- Closes the assembly opening under a robot's elbow, through which nine M10 bolts are tightened.
- Datum: elbow axis, looking up from below.
- The opening is a welded sleeve with a 130 mm bore. Inside it a ring with a 104 mm bore faces down, 2 mm above the sleeve's rim.
- Four M4 threads in that ring, on a 58.5 mm radius at 45° to the arm.
- Only screw heads may stand below the rim.
- It keeps powder out and carries no load. It comes off only for work on the elbow.
- Yearly need: 120.

This is a dust lid, so a plain disc is enough: 2 mm DC01, laser-cut and painted. At 2 mm it fills the recess and lies flush with the sleeve's rim.

The diameter is 127.6 mm. That leaves 1.2 mm all round in the 130 mm bore for paint and for a sleeve that welding has pulled slightly oval. The disc still laps the ring by nearly 12 mm, and has 3 mm of sheet outside each screw hole.

The holes are 4.5 mm for M4. Four screws hold so light a lid flat on the ring, and they are quickly undone when the bolts have to be reached.

CAD program (CadQuery, mm):

```python
"""Drum cover."""

import math
import cadquery as cq


def circle_of(count, radius, first=0):
    """Points evenly spaced on a circle."""
    return [polar(radius, first + 360 * k / count) for k in range(count)]


def polar(radius, angle):
    return (radius * math.cos(math.radians(angle)), radius * math.sin(math.radians(angle)))


CLEAR = {3: 3.4, 4: 4.5, 5: 5.5, 6: 6.6, 8: 9, 10: 11, 12: 13.5, 16: 17.5}
WELD_GAP = 0.4
COVER_T = 2
DRUM_T = 5
FORE_DRUM_D = 140
FORE_DISC_D = FORE_DRUM_D - 2 * DRUM_T - WELD_GAP
DRUM_SCREWS = circle_of(4, 58.5, 45)

cover = (
    cq.Workplane("XY")
    .circle(FORE_DISC_D / 2 - 1)
    .extrude(COVER_T)
    .faces(">Z")
    .workplane(origin=(0, 0, COVER_T))
    .pushPoints(DRUM_SCREWS)
    .hole(CLEAR[4])
)

result = cover
```
